This pinion takes the drive from a servo motor to the wheel that rolls a robot's wrist. Distances are from the motor's flange face.
- Motor shaft: 19 mm diameter from a shoulder at 7 mm to its end at 35 mm, with a 6 mm key standing 3 mm proud and an M6 thread in the end.
- Wheel: module 1.5, 60 teeth, 20° pressure angle, on an axis 75 mm to the side. Its teeth lie between 66 and 93 mm.
- Motor and pinion go in and out together through an 80 mm bore.
- Peak torque is 16 N m, reversing, at up to 3,500 rpm, in grease.
- The pinion must not creep along the shaft.
- Yearly need: 1,500.

The wheel's teeth begin 31 mm beyond the end of the motor shaft, so the pinion has to reach out to them. I make it 78 mm long: a 32 mm hub, then 16 mm of teeth that lie from 69 to 85 mm, inside the wheel's face. Forty teeth suit the 75 mm centres, and at 63 mm over the tips they pass the 80 mm bore.

The tooth force is 16/0.03 = 533 N, about 57 MPa at the root. The overhang matters more: some 570 N at 70 mm from the shoulder bends the motor shaft by 40 N m, or 59 MPa, which it bears.

The 19 mm bore and its keyway run right through, so the keyway can be broached. A long M6 screw with an end washer can then draw the pinion against the shaft's shoulder. The hub keeps 3.3 mm over the keyway's floor and 2.95 mm at its corners. 16MnCr5 is hobbed, case hardened and ground in the bore. The flanks are ground too, to grade 6, because hardening distorts them and they run at 11 m/s.

CAD program (CadQuery, mm):

```python
"""Pinion of J4, the axis that rolls the wrist.

z = 0 is the hub's end on the motor shaft's shoulder, 7 mm from the motor's flange face; z points away from the motor.
"""

import math
import cadquery as cq

EDGE = 0.5
module, teeth, width, length, hub, bore, key = 1.5, 40, 16, 78, 32, 19, 6
BACKLASH = 0.08

pitch = module * teeth / 2
base, tip, root = pitch * math.cos(math.radians(20)), pitch + module, pitch - 1.25 * module
start = max(base, root)


def unrolled(r):
    a = math.acos(min(base / r, 1))
    return math.tan(a) - a


def half(r):
    """Half the angle that a tooth fills at radius r."""
    return (math.pi * module / 2 - BACKLASH) / (2 * pitch) + unrolled(pitch) - unrolled(r)


def spot(r, k, side):
    """The point at radius r on a flank of tooth k."""
    angle = 2 * math.pi * k / teeth + side * half(r)
    return r * math.cos(angle), r * math.sin(angle)


def gear_sketch(low):
    """Involute teeth, 20 degrees, with a tooth on +x."""
    middle = (start + tip) / 2
    sketch = cq.Workplane("XY", origin=(0, 0, low)).moveTo(*spot(root, 0, -1))
    for k in range(teeth):
        if k:
            sketch = sketch.lineTo(*spot(root, k, -1))
        sketch = (
            sketch.lineTo(*spot(start, k, -1))
            .threePointArc(spot(middle, k, -1), spot(tip, k, -1))
            .lineTo(*spot(tip, k, 1))
            .threePointArc(spot(middle, k, 1), spot(start, k, 1))
            .lineTo(*spot(root, k, 1))
        )
    return sketch.close()


def key_height(width):
    """How far a parallel key stands out of its shaft."""
    return min(width / 2, 3)


def keyway_reach(bore, width):
    return bore / 2 + key_height(width) + 0.2


# The rim's bevels run on past the tips of the teeth
shoulder = length - width
blank = (
    cq.Workplane("XZ")
    .polyline([
        (hub / 2 - EDGE, 0),
        (hub / 2, EDGE),
        (hub / 2, shoulder),
        (tip - EDGE, shoulder),
        (tip + EDGE, shoulder + 2 * EDGE),
        (tip + EDGE, length - 2 * EDGE),
        (tip - EDGE, length),
        (bore / 2 + EDGE, length),
        (bore / 2, length - EDGE),
        (bore / 2, EDGE),
        (bore / 2 + EDGE, 0),
    ])
    .close()
    .revolve(360, (0, 0, 0), (0, 1, 0))
)

hub_keyway = cq.Workplane("XY").box(keyway_reach(bore, key), key, length, centered=(False, True, False))

result = blank.intersect(gear_sketch(-1).extrude(length + 2)).cut(hub_keyway)
```
